A welding boom runs between grooved rollers inside a folded steel housing, 100 mm deep outside with 6.35 mm walls. This pin carries one roller. Distances are from the outer face of the front wall.
- The roller turns on two 6003 bearings (bore 17 mm, 10 mm wide), centred at 34 and 66 mm.
- A spacer centres the pin in the front wall. A sleeve in the rear wall holds its other end. Both have 17.05 mm bores.
- The sleeve's bore ends at 106 mm. An M6 × 16 bolt comes through its 6 mm thick end and draws the stack together, so pin and sleeve end must not touch.
- In front of the wall a cap 12.5 mm deep inside fits over the pin, held by an M5 bolt crossing at 6 mm.
- The pin must go in and out from the front.
- Load on the roller: 1.75 kN.
- 400 a year.

Because the pin must slide through spacer, bearings and sleeve from one side, it is a plain 17 mm bar with no shoulder; its neighbours do the locating. Each bearing passes on 0.875 kN about 30 mm from the nearer wall, so the bending moment is 26 Nm. On a 17 mm section that is 26,000/482 = 54 MPa, comfortable for C45. The pin is turned on a centre to keep its 116 mm straight and true to bearing size. It runs from 12 mm in front of the wall to 104 mm behind it. That leaves 2 mm before the sleeve's end, so the bolt always clamps the stack and never just the pin. The rear end has a hole 14 mm deep, tapped M6, and the bolt enters it by about 8 mm. A 5.2 mm cross hole near the front takes the cap's bolt. Chamfers lead the pin through the bearings.

The part in build123d (millimetres):

```python
"""Roller pin."""

from math import hypot
from build123d import *

ROLLER_BEARING = (17, 35, 10)
LEAD_IN = 0.5
SADDLE_DEPTH = 100
COLLAR_L = 12
PIN_TAP_DEPTH = 14
SLEEVE_CAP, SLEEVE_GAP = 6, 2
X, Y, Z = Vector(1, 0, 0), Vector(0, 1, 0), Vector(0, 0, 1)
HANGING = (Align.CENTER, Align.CENTER, Align.MAX)


def at(x=0, y=0, z=0, up=Z, along=None):
    """A place whose own Z points up and whose own X points along."""
    return Location(Plane((x, y, z), x_dir=along or (Y if abs(up.X) > 0.9 else X), z_dir=up))


def outline(points, plane=Plane.XY):
    """A sketch through corners (u, v), or (u, v, radius) where they are rounded."""
    with BuildSketch(plane) as sketch:
        with BuildLine():
            Polyline(*[p[:2] for p in points], close=True)
        make_face()
        for u, v, radius in (p for p in points if len(p) == 3):
            fillet(sketch.vertices().sort_by_distance((u, v, 0))[0], radius)
    return sketch.sketch


def chamfered(section):
    """Corners (diameter, z) of a turned section; a third number chamfers that corner."""
    corners = []
    for k, (d, z, *size) in enumerate(section):
        for other in (section[k - 1], section[(k + 1) % len(section)]) if size else ():
            share = size[0] / hypot((other[0] - d) / 2, other[1] - z)
            corners.append((d + (other[0] - d) * share, z + (other[1] - z) * share))
        if not size:
            corners.append((d, z))
    return corners


def half_section(section):
    return outline([(d / 2, z) for d, z in chamfered(section)], Plane.XZ)


def bores(places, d, depth):
    """Holes that go down from each place."""
    with BuildPart() as tool:
        with Locations(*places):
            Cylinder(d / 2, depth, align=HANGING)
    return tool.part


SLEEVE_END = SADDLE_DEPTH + COLLAR_L
PIN_END, CROSS_HOLE = SLEEVE_END - SLEEVE_CAP - SLEEVE_GAP, 5.2
PIN_SECTION = [(0, -COLLAR_L), (ROLLER_BEARING[0], -COLLAR_L, LEAD_IN), (ROLLER_BEARING[0], PIN_END, 1), (0, PIN_END)]

with BuildPart() as pin:
    revolve(half_section(PIN_SECTION), Axis.Z)
    with Locations(at(0, 0, -COLLAR_L / 2, X)):
        Hole(CROSS_HOLE / 2)
    add(bores([at(z=PIN_END)], 6, PIN_TAP_DEPTH), mode=Mode.SUBTRACT)

result = pin.part
```
